- Closes the front of a flying platform's centre frame against rain and dust, and holds two lamps and the key switch. It carries no frame load.
- Datum: craft centre at the frame's mid-height; x sideways, front at −y, mm.
- It stands between two plates with inner faces at z ±60. Their front edge is at y −345, turning back at 45° beyond x ±150.
- Screws through both plates: 3.5 mm tapping screws, 10 mm of thread, at (0,−337) and (±170,−313).
- Lamps at x ±142, z 0, facing forward: lens Ø44 with a 3 mm rim; board Ø40 behind it, on two 2.2 mm screws 31 apart, with its plug and lead at the back.
- Key switch Ø19 at x 0, z 0, for panels up to 10 thick.
- Posts Ø35 stand behind at (±80,−310). In front of them M5 screws come through both plates at (±56,−334) and (±104,−334) and end at z ±53; their nuts are Ø8.7 × 2 mm.
- A battery stands on the lower plate, within x ±38 and from y −330 back.
- At each side an upright web as high as the gap between the plates closes the frame. It ends at (±202,−289) and runs back and inward from there at 45°.
- 60 needed yearly.

Lamp pods, screw bosses and a bent wall in one piece would suit moulding, but 60 a year won't pay for a mould. Nylon powder printing in PA12 makes the whole shape without supports.

The wall is 3 mm, follows the plates' edge and ends at x ±202. Near top and bottom a 9 mm deep rib stiffens it, 7.5 mm from the plate, where it passes the M5 screws' ends by 0.5 mm. At each screw a boss Ø11 × 13 mm has a 2.8 mm pilot, so the tapping screws cut their own thread.

Wall and ribs run on well past the outer screws. If they stopped at x ±185, 27 mm would stay open between each end and the web beside it, over the full height, and rain would get in. The web stops level with the wall's inner face, so each end also has an upright rib, 9 mm deep like the others and over the full height. Its inner 6 mm face the web and squeeze a 4 mm strip of closed-cell foam, stuck on the rib, in the 3 mm that remain.

Each lamp pod is Ø50 × 26 mm and stands 7 mm proud of the wall. From the front it has a 44.4 mm recess for the lens rim, then a 41 mm bore down to 14 mm, where the board is screwed. A 12 × 9 mm slot lets plug and lead out behind. The pod ends at y −326 and lies outboard of the post. The key switch goes through a 19.3 mm hole.

The part in FreeCAD (millimetres):

```python
"""Front cover."""

import math
import FreeCAD as App
import Part
from FreeCAD import Vector

CLAMP_H = 60
DECK_X, DECK_Y, DECK_CORNER = 290, 345, 140
COVER_T, COVER_X, COVER_BOSS_D, COVER_BOSS_H, COVER_PILOT = 3, 202, 11, 13, 2.8
COVER_SCREWS = [(-170, -313), (0, -DECK_Y + 8), (170, -313)]
LAMP_X, LAMP_Y, POD_D, POD_L, POD_BORE, POD_DEPTH = 142, 352, 50, 26, 41, 14
LENS_D = 44
LENS_RIM = 3
LAMP_SCREW_X = 15.5
KEY_D = 19
BACKWARD = Vector(0, 1, 0)


def cover_shell():
    """The wall that closes the frame's front; z 0 is the frame's mid-height."""
    x, back = DECK_X - DECK_CORNER, COVER_X - DECK_X + DECK_CORNER - DECK_Y

    def wall(t, z, height):
        slant = t * math.tan(math.pi / 8)
        half = [(x, -DECK_Y), (COVER_X, back), (COVER_X - t / math.sqrt(2), back + t / math.sqrt(2)), (x - slant, t - DECK_Y)]
        points = [Vector(a, b, z) for a, b in half + [(-a, b) for a, b in half[::-1]]]
        solid = Part.Face(Part.makePolygon(points + points[:1])).extrude(Vector(0, 0, height))
        corners = [e for e in solid.Edges
                   if abs(abs(e.CenterOfMass.x) - x) < 1e-3 and abs(e.CenterOfMass.y + DECK_Y) < 1e-3]
        return solid.makeFillet(10, corners)

    added = []
    pilots = []
    for side in (1, -1):
        # squeezes a foam strip against the web
        lip = Part.makeBox(COVER_T, 3 * COVER_T, 2 * CLAMP_H,
                           Vector(side * (COVER_X - COVER_T / 2) - COVER_T / 2, back, -CLAMP_H))
        lip.rotate(Vector(side * COVER_X, back, 0), Vector(0, 0, 1), side * 45)
        added.append(lip)
    for side in (1, -1):
        added.append(wall(3 * COVER_T, side * (CLAMP_H - 9) - COVER_T / 2, COVER_T))
        inward = Vector(0, 0, -side)
        for a, b in COVER_SCREWS:
            end = Vector(a, b, side * CLAMP_H)
            added.append(Part.makeCylinder(COVER_BOSS_D / 2, COVER_BOSS_H, end, inward))
            pilots.append(Part.makeCylinder(COVER_PILOT / 2, COVER_BOSS_H, end, inward))
    shell = wall(COVER_T, -CLAMP_H, 2 * CLAMP_H).multiFuse(added).removeSplitter()
    return shell.cut(pilots)


def bore(d, depth, x, y):
    return Part.makeCylinder(d / 2, depth, Vector(x, y, 0), BACKWARD)


pods = []
cuts = []
for x in (LAMP_X, -LAMP_X):
    pods.append(Part.makeCylinder(POD_D / 2, POD_L, Vector(x, -LAMP_Y, 0), BACKWARD))
    cuts.append(bore(LENS_D + 0.4, LENS_RIM, x, -LAMP_Y))
    cuts.append(bore(POD_BORE, POD_DEPTH, x, -LAMP_Y))
    cuts.append(Part.makeBox(12, 2 * POD_L, 9, Vector(x - 6, -LAMP_Y, -4.5)))
    for side in (1, -1):
        cuts.append(bore(1.7, POD_L, x + side * LAMP_SCREW_X, -LAMP_Y))
cuts.append(bore(KEY_D + 0.3, COVER_T, 0, -DECK_Y))  # the key is below the deck, out of a boot's way

part = cover_shell().multiFuse(pods).removeSplitter()
for tool in cuts:
    part = part.cut(tool)

result = part.removeSplitter()
Part.show(result)
```
